- One of two grips by which two people lift a 35 kg cleanroom robot. It sits on the robot's vertical side.
- Datum: the outer face of the side cover, a 1.52 mm sheet with 8 mm holes. Two screw heads stand 2.2 mm out of it behind the grip, level with the holes and 20 mm each side of the middle.
- Behind the sheet, a bar has two sockets, 6.5 mm across and 120 mm apart on a level line. Their floors are 9.5 mm behind the datum. One socket is 2 mm longer along that line.
- An M4 screw comes through each floor and reaches 5.3 mm into the socket.
- Load: 172 N upward, half the robot's weight.
- Fingers need 25 mm of depth and about 100 mm of length. Nothing may stand out more than 50 mm.
- Wiped with alcohol.
- 300 a year.

A bent rod meets this with one piece and no joints to trap dirt. I choose 304 stainless, cold-drawn, 6.35 mm thick, which slides into the 6.5 mm sockets. It is polished for wiping.

The legs are 120 mm apart and run 9.5 mm behind the cover, down to the socket floors. Each end is tapped M4 to 6.5 mm, so the screw's 5.3 mm has full thread. The longer socket takes up the scatter of the bends.

The grip's centreline stands 31 mm out. That leaves 27.8 mm behind it for fingers, 25.6 mm at the two screw heads, and 34.2 mm overall. The bends have a 12 mm radius.

The lift acts across the legs. Each takes 86 N at 32.5 mm from the bar's face, which is 2.8 N m. The tapped hole's core ends about there and leaves a section modulus of 23 mm³, so the bending stress is 120 MPa, which cold-drawn 304 carries.

The model, in CadQuery:

```python
"""Handle."""

import math
import cadquery as cq

PITCH = {3: 0.5, 4: 0.7, 5: 0.8, 6: 1.0, 8: 1.25}
DRILL_POINT = 140
HANDLE_D, HANDLE_OUT, HANDLE_R = 6.35, 31, 12
HANDLE_SPAN = 120
HANDLE_IN = 9.5
HANDLE_THREAD = 6.5


def point_of(d):
    return d / 2 / math.tan(math.radians(DRILL_POINT / 2))


def tapped_hole(size, depth):
    """Blind, with the core hole two pitches deeper."""
    core, end = size - PITCH[size], depth + 2 * PITCH[size]
    return (
        cq.Workplane("XY")
        .polyline([(0, 0), (0, size / 2), (depth, size / 2), (depth, core / 2), (end, core / 2), (end + point_of(core), 0)])
        .close()
        .revolve(360, (0, 0), (1, 0))
    )


HANDLE_ENDS = (-HANDLE_SPAN / 2, HANDLE_SPAN / 2)

path = (
    cq.Workplane("XY")
    .moveTo(-HANDLE_IN, -HANDLE_SPAN / 2)
    .lineTo(HANDLE_OUT - HANDLE_R, -HANDLE_SPAN / 2)
    .tangentArcPoint((HANDLE_OUT, -HANDLE_SPAN / 2 + HANDLE_R), relative=False)
    .lineTo(HANDLE_OUT, HANDLE_SPAN / 2 - HANDLE_R)
    .tangentArcPoint((HANDLE_OUT - HANDLE_R, HANDLE_SPAN / 2), relative=False)
    .lineTo(-HANDLE_IN, HANDLE_SPAN / 2)
)

handle = (
    cq.Workplane("YZ", origin=(-HANDLE_IN, -HANDLE_SPAN / 2, 0))
    .circle(HANDLE_D / 2)
    .sweep(path)
)
for y in HANDLE_ENDS:
    handle = handle.cut(tapped_hole(4, HANDLE_THREAD).translate((-HANDLE_IN, y, 0)))

result = handle
```
